A robot's column must turn 187° each way before it is stopped, so its dog pushes a loose piece along a curved groove until that meets a buffer. The groove is 20.4 mm wide on a radius of 143 mm, with walls 20 mm high. Above its floor, the column's flat underside passes at 37 mm. The dog is a 20 mm round pin on the same radius, and its tip is 24 mm above the floor. With the column at zero, the dog stands opposite the groove's middle. Buffer tips wait 35° to either side of that middle, centred 10 mm above the floor. The push reaches 17 kN, and 27 kN in a crash. The place is open to oil and dust, and 1,500 pieces are needed a year.

The length follows from the angles. At 187° the dog's centre is 7° past the groove's middle, and its own radius takes 4°. The piece fills the remaining 24° up to the buffer tip. That makes it 60 mm long on the middle radius, three times its width, so it slides without jamming.

It is 20 mm wide, with 0.4 mm of play. The dog pushes about 20 mm higher than the buffer pushes back, a tipping couple of up to 27 kN × 20 mm = 540 N m. The height of 36.5 mm leaves only 0.5 mm under the column, which holds the piece down.

I mill it from C45, with radial end faces. The round dog touches in a line 12.5 mm high, so a hard hit will dent the end. It should be inspected after a crash.

The part in build123d (millimetres):

```python
"""Drag stop."""

import math
from functools import cache
from typing import NamedTuple
from build123d import *

def polar(r, angle):
    return r * math.cos(math.radians(angle)), r * math.sin(math.radians(angle))


class Reducer(NamedTuple):
    """Radii, and heights above the output face."""
    head: float
    nose: float
    core: float
    body: float
    rim: float
    flange: tuple
    length: float
    sleeve: float
    hollow: float


A1_REDUCER = Reducer(88, 8, 88, 100, 125, (27, 52), 73, 50, 36)
DECK_SEAT = 235
COLUMN_FACE = DECK_SEAT + A1_REDUCER.flange[1]
DRAG_RADIUS = 143
DRAG_WIDTH = 20
DRAG_ARC = 24
DRAG_FLOOR = 250
DRAG_HEIGHT = COLUMN_FACE - DRAG_FLOOR - 0.5


def drag_stop_corners():
    return [polar(DRAG_RADIUS + out * DRAG_WIDTH / 2, side * DRAG_ARC / 2) for out, side in ((1, 1), (1, -1), (-1, -1), (-1, 1))]


@cache
def make_drag_stop():
    a, b, c, d = drag_stop_corners()
    with BuildPart() as slider:
        with BuildSketch():
            with BuildLine():
                ThreePointArc(a, (DRAG_RADIUS + DRAG_WIDTH / 2, 0), b)
                Line(b, c)
                ThreePointArc(c, (DRAG_RADIUS - DRAG_WIDTH / 2, 0), d)
                Line(d, a)
            make_face()
        extrude(amount=DRAG_HEIGHT)
    return slider.part


result = make_drag_stop()
```
